This part opens and closes two opposed contacts in a 400 V switch; we need 40,000 a year.

Datum: the switch axis, and the open front face of the chamber it sits in. The chamber's floor is 6.8 behind that face and 1.5 thick, with a 10 mm bore through it as the bearing. The next piece closes the front. There is room to radius 8.9.

A flat steel shaft, 6 x 4, is pushed in from the front and drives the part 90 degrees clockwise, seen from the front. The shaft's long side lies level at OFF. Either way round on the shaft must work.

Two followers, with noses of radius 1.9, ride at 0 and 180 degrees. At OFF hold both noses 8.6 from the axis, against 7.4 N each. They land at 5.6; the contacts part 40 degrees from OFF. Beyond that leave 0.5 free for wear. A stuck contact can bring 2 N m. Greased; arcs nearby.

Two equal lobes half a turn apart serve both followers, and make either position on the shaft right. PA6 V0 slides well on the followers and resists flame. It is moulded, with the gate on the base circle, where no follower presses.

The lobe has radius 8.6. The base is 8.6 - 3 - 0.5 = 5.1, which leaves the wear allowance. Between them runs a convex flank of radius 7, placed so that a nose of radius 1.9 meets it at 40 degrees. The lobe's corners are rounded to 2.

The disc is 4.2 thick and stands 0.1 off the floor. A 9.8 hub runs in the 10 bore and reaches nearly the full depth, so the shaft bears on a long seat of 6.1 x 4.1. Even so, 2 N m presses the seat's edges to about 46 MPa. That is high for damp polyamide, so this overload needs a test.

The seat's lead-in is at the front end of the hub, where the shaft comes in. A square edge there would leave the shaft only 0.05 to spare on each side. The lead-in is 6.4 x 4.4 at its mouth, which makes that 0.2.

The model, in OpenSCAD:

```openscad
// Cam.

$fn = 180;

PLAY = 0.1;
DRAFT = 0.5;
PITCH = 8.3;
ROOM = 6.8;  // depth of a wafer's chambers
GAP = 3;  // two gaps in series: 6 of air, for 6 kV
WEAR = 0.5;
SHAFT_W = 6;
SHAFT_T = 4;
CAM_R = 8.6;
CAM_T = 4.2;
CAM_BORE = 10;
CAM_FLANK = 7;
CAM_ROUND = 2;
CAM_BASE = CAM_R - GAP - WEAR;
// radius and angle at which each arc starts, and its own radius
CAM_ARCS = [
    [CAM_BASE, -45, CAM_FLANK],
    [CAM_R, -10, CAM_R],
    [CAM_R, 5, CAM_FLANK],
    [CAM_BASE, 40, CAM_BASE]
];
LEAD_IN = 20;
eps = 0.01;

function polar(r, angle) = r * [cos(angle), sin(angle)];

// Centre of the convex arc that runs counterclockwise from a to b.
function arc_centre(a, b, r) =
    let (d = b - a, l = norm(d))
    (a + b) / 2 + [-d.y, d.x] / l * sqrt(r * r - l * l / 4);

// One lobe, with its corners rounded and its outline moved in by inset.
module lobe(inset = 0) {
    offset(r = CAM_ROUND - inset)
        offset(delta = -CAM_ROUND)
            intersection_for (i = [0 : 2]) {
                start = CAM_ARCS[i];
                end = CAM_ARCS[i + 1];
                translate(arc_centre(polar(start[0], start[1]), polar(end[0], end[1]), start[2]))
                    circle(start[2]);
            }
}

// The disc with its ring of lobes, narrowing upwards by the draft angle.
module lobes(height, count) {
    inset = height * tan(DRAFT);
    cylinder(h = height, r1 = CAM_BASE, r2 = CAM_BASE - inset);
    for (i = [0 : count - 1])
        rotate(i * 360 / count)
            hull() {
                linear_extrude(eps) lobe();
                translate([0, 0, height - eps]) linear_extrude(eps) lobe(inset);
            }
}

// The shaft's seat in a hub, with a lead-in at the front, where the shaft comes in.
module shaft_seat(z0, z1) {
    translate([-(SHAFT_W + PLAY) / 2, -(SHAFT_T + PLAY) / 2, z0 - eps])
        cube([SHAFT_W + PLAY, SHAFT_T + PLAY, z1 - z0 + 2 * eps]);

    w = SHAFT_W + 0.4 + 2 * eps * tan(LEAD_IN);
    t = SHAFT_T + 0.4 + 2 * eps * tan(LEAD_IN);
    taper = 2 * (1 + eps) * tan(LEAD_IN);
    translate([0, 0, z1 + eps]) mirror([0, 0, 1])
        linear_extrude(1 + eps, scale = [(w - taper) / w, (t - taper) / t])
            square([w, t], center = true);
}

difference() {
    union() {
        translate([0, 0, PLAY - ROOM])
            lobes(CAM_T, 2);  // the lobes hold the poles open
        translate([0, 0, -PITCH])
            cylinder(h = PITCH - PLAY, r = CAM_BORE / 2 - PLAY);
    }
    shaft_seat(-PITCH, -PLAY);
}
```
